A robot arm's stand rests on four of these feet, two of them in mirror image, and 1,600 are needed a year. From the foot's centre, a leg of 80 mm square tube with 5 mm walls is welded on top at (-6, -75). An M16 floor anchor stands at (36, 85) and an M16 levelling screw at (-36, 85). In an emergency stop the anchor pulls with 5 kN, or the levelling screw pushes with 7.7 kN before the foot is packed underneath. The stand's floor limit lies 200 mm from the centre, on the anchor's side. The leg must not be sealed shut.

Bending between the levelling screw and the leg sets the thickness. The leg's face is 120 mm from the screw, so the moment is 7.7 kN × 120 = 924 N m. Across 140 mm of 12 mm plate that gives 275 MPa. S235 would yield, so the plate is S355.

It is laser-cut to 140 × 255 mm, with an 18 mm hole for the anchor. The levelling thread is tapped right through in a jig. The 12 mm vent lies on the plate's centre line, so it opens into the leg whichever way up the plate is. One piece, turned over, therefore serves both hands.

The model, in CadQuery:

```python
"""Foot plate. One piece for all four corners: on the other hand it is turned over."""

import cadquery as cq

PAD_L = 255
PAD_W = 140
PAD_T = 12
PAD_Y = 300
LEG_Y = 225
PAD_BOLT_X, PAD_BOLT_Y = 36, 85
PAD_HOLE_D, PAD_VENT_D, PAD_VENT_Y = 18, 12, LEG_Y - PAD_Y
PAD_JACK_TAP = 16

pad = (
    cq.Workplane("XY")
    .box(PAD_W, PAD_L, PAD_T, centered=(True, True, False))
    .edges("|Z")
    .fillet(3)
    .faces(">Z")
    .workplane(origin=(0, 0, PAD_T))
    .pushPoints([(PAD_BOLT_X, PAD_BOLT_Y)])
    .hole(PAD_HOLE_D)
    .faces(">Z")
    .workplane(origin=(0, 0, PAD_T))
    .pushPoints([(0, PAD_VENT_Y)])  # vents the leg
    .hole(PAD_VENT_D)
    .faces(">Z")
    .workplane(origin=(0, 0, PAD_T))
    .pushPoints([(-PAD_BOLT_X, PAD_BOLT_Y)])
    .hole(PAD_JACK_TAP)
)

result = pad
```
